The exhaust of a small engine must leave its bay through a slot in a side door. Take the centre of the silencer's port as datum, with y out of the port and x along the machine.

The port's bore is 25 mm, and a flange 6 mm thick will be welded round the pipe there. The slot is 56 mm wide, centred at x = 161, at port height; the door's skin is at y = 358. With the engine at its nominal setting, the mouth should stand 25 to 50 mm outside it. A bracket will be welded on at x = 161, y = 208, where the pipe must run parallel to y. Beyond it, an insulating sleeve 120 mm long slips over the pipe and ends inside the door.

Belt adjustment moves engine and pipe together along y. The pipe gets hot, and shakes at 60 Hz. 200 are wanted yearly.

The route needs one sideways step of 161 mm and no change of height, so two equal and opposite bends in one plane do it. I bend it from a single stainless 304 tube, with no joints between flange and mouth. The tube is 28 × 1.5 mm, so its bore matches the port's 25 mm.

The pipe starts 2 mm out from the port's face, which leaves room for a weld inside the flange. It runs straight, turns about 61° toward the slot, and turns back at y = 170. Both bends have a 56 mm radius, twice the diameter, so one die serves. About 119 mm stays straight between them for the bender's clamp.

The last leg is straight from about y = 203, ahead of the bracket at 208, and ends at y = 393, or 35 mm outside the door. The sleeve ends short of the door, so the bare 28 mm pipe has 14 mm on each side in the slot. Because the last leg is parallel to y, belt adjustment doesn't change that gap.

The model, in CadQuery:

```python
"""Tail pipe."""

import cadquery as cq

CRANK_Y = -220
CRANK_Z = 478
ENGINE_FACE_X = -552
SILENCER_PORT = (61, 262, 232)
EXHAUST_D = 28
EXHAUST_END = (-330, 435)
EXHAUST_PORT = cq.Vector(ENGINE_FACE_X, CRANK_Y, CRANK_Z) + cq.Vector(SILENCER_PORT)


def exhaust_points():
    """From the silencer's port."""
    x, y = EXHAUST_END[0] - EXHAUST_PORT.x, EXHAUST_END[1] - EXHAUST_PORT.y
    return [(0, 2, 0), (0, 80, 0), (x, 170, 0), (x, y, 0)]


points = exhaust_points()
d = EXHAUST_D
wall = 1.5
radius = 2 * EXHAUST_D

path = cq.Wire.makePolygon([cq.Vector(*p) for p in points]).fillet(radius)

result = (
    cq.Workplane("XZ", origin=points[0])
    .circle(d / 2)
    .circle(d / 2 - wall)
    .sweep(path)
)
```
